Wheel camber and steering centre on our 1/10-scale car are set by links of adjustable length. Design the rod in the middle of the shorter ones.

At each end it screws into a nylon ball joint with a self-locking M3 thread, right-hand at one end, left-hand at the other. The joints' mouths are 21 mm from their ball centres and their threads are 14 mm deep. Ball centres are 58 mm apart in four links and 60.4 mm in the fifth. Students must be able to adjust a link in place with a small spanner, without unscrewing either joint.

The hardest-worked link carries 53 N, in push and pull. Dust, grit and damp hands are to be expected. Five per car makes 100 a year.

Opposite threads let the link change length as the rod turns, so the rod needs a grip between the joints. With balls 58 mm apart, the mouths leave 16 mm free. In the middle of it sits a 4.5 mm collar with two flats, 3.5 mm apart.

At 37 mm long, the rod enters each joint by 10.5 mm; in the longest link it still holds by 9.3 mm. Each end is threaded for 11 mm. Load hardly matters: 53 N on the M3 core of 4.5 mm² is 12 MPa.

Stainless 303 cuts clean threads and stays free of rust, so the flats remain usable. The rod is turned close to the collet, because it is thin for its length, and then gets its flats. One length covers all five places.

The part in FreeCAD (millimetres):

```python
"""Short turnbuckle. M3, right-handed at +z and left-handed at -z, with spanner flats in the middle."""

import FreeCAD as App
import Part
from FreeCAD import Vector

TURNBUCKLES = {"Short turnbuckle": 37, "Long turnbuckle": 66}
TURNBUCKLE_COLLAR = (4.5, 4)
TURNBUCKLE_FLATS = 3.5
Z = Vector(0, 0, 1)


def spin(profile):
    """Revolves a profile of (radius, z) about z."""
    points = [Vector(radius, 0, z) for radius, z in profile]
    face = Part.Face(Part.makePolygon(points + points[:1]))
    return face.revolve(Vector(0, 0, 0), Z, 360)


def turnbuckle_profile(length):
    r, half = TURNBUCKLE_COLLAR[0] / 2, TURNBUCKLE_COLLAR[1] / 2
    end = [(r, half), (1.5, half + 0.75), (1.5, length / 2 - 0.4), (1.1, length / 2), (0, length / 2)]
    return [(radius, -z) for radius, z in reversed(end)] + end


name = "Short turnbuckle"

rod = spin(turnbuckle_profile(TURNBUCKLES[name]))
flat = TURNBUCKLE_FLATS / 2
rod = rod.cut([Part.makeBox(3 - flat, 6, 6, Vector(x, -3, -3)) for x in (flat, -3)])

result = rod
Part.show(result)
```
